Needed: 3,000 covers a year for the motor and controller of an electric actuator, closed by a plate in front and a cap behind.

Seen along the motor's axis:
- Plate and cap are 68 mm high. They reach 34 mm from the axis on one side and 48 mm on the other, where both corners are bevelled by 4 x 12 mm. They stand 104 mm apart.
- A 2 mm step on the plate, 2.3 mm inside its outline, locates the cover with 0.5 mm of play. It is cut away at the four screws below, with room for a port 7.6 mm round about each.
- Four M3 x 110 screws run from cap to plate, 30 mm above and below the axis, at 30 mm on the narrow side and 41 mm on the wide side. They clamp the cover.
- Inside are a 56.4 mm square motor, its corners rounded by 4.5 mm, and, on the wide side, a tray 48 mm wide whose outer face is 44.7 mm from the axis. Beside the plate the tray has an ear above and one below, 63.4 mm over both, between 29.4 and 37.2 mm from the axis.
- About 3.6 W of heat arrives through a pad on the wide side. Braking resistors on the same path add 28 W for 0.8 s each time 25 kg are lowered at full speed.
- The cover is seen and handled.

The section is the same from end to end and has to conduct heat, so the cover is an aluminium extrusion, sawn to length and faced square at 104 mm, because both ends are clamped. Anodising gives a lasting surface for handling.

The outline follows plate and cap. The step, 2.3 mm in with 0.5 mm of play, leaves a wall of 1.8 mm. Inside height is then 64.4 mm, 4 mm clear above and below the motor and 0.5 mm clear of the tray's ears. Between tray and wall, 1.5 mm remains for the pad.

The four long screws run in ports that are part of the profile: 6.6 mm round outside, with a 3.4 mm hole. Each port is open inward by 2.2 mm, so the die needs no separate core for so small a hole. The ports keep the screws off wires and board, and need no drilling over 104 mm.

The model, in build123d:

```python
"""Motor cover."""

import math
from build123d import *

CLEAR = {2.5: 2.9, 3: 3.4, 4: 4.5, 5: 5.5}  # ISO 273 medium
BOX_H, BOX_FAR, BOX_NEAR, BOX_R = 68, 34, 48, 3  # height, and reach to each side of the axis
BEVEL_IN, BEVEL_H, BEVEL_R = 4, 12, 2
COVER_L = 104
TIE_HOLES = [(x, y) for x in (30, -41) for y in (30, -30)]
TIE_SCREW = 3
COVER_T = 1.8
PORT_D = 6.6
PORT_MOUTH = 2.2


def box_outline(inset=0):
    """The outline of plate, cover and cap: square on the far side, bevelled over the controller."""
    half = BOX_H / 2
    upper = [(BOX_FAR, half), (BEVEL_IN - BOX_NEAR, half), (-BOX_NEAR, half - BEVEL_H)]
    with BuildSketch() as outline:
        Polygon(*upper, *[(x, -y) for x, y in upper[::-1]], align=None)
        if inset:
            offset(amount=-inset, kind=Kind.INTERSECTION)
        far = outline.vertices().group_by(Axis.X)[-1]
        fillet(far, BOX_R)
        fillet(outline.vertices().filter_by(lambda v: v.X < 0), BEVEL_R)
    return outline.sketch


def cover_section():
    with BuildSketch() as room:
        add(box_outline(COVER_T))
        with Locations(*TIE_HOLES):
            Circle(PORT_D / 2, mode=Mode.SUBTRACT)
    with BuildSketch() as profile:
        add(box_outline())
        add(room.sketch, mode=Mode.SUBTRACT)
        for x, y in TIE_HOLES:  # open screw ports
            with Locations(Pos(x, y) * Rot(0, 0, math.degrees(math.atan2(-math.copysign(1, y), -math.copysign(1, x))))):
                Circle(CLEAR[TIE_SCREW] / 2, mode=Mode.SUBTRACT)
                Rectangle(PORT_D, PORT_MOUTH, align=(Align.MIN, Align.CENTER), mode=Mode.SUBTRACT)
    return profile.sketch


with BuildPart() as cover:
    extrude(cover_section(), amount=COVER_L)

result = cover.part
```
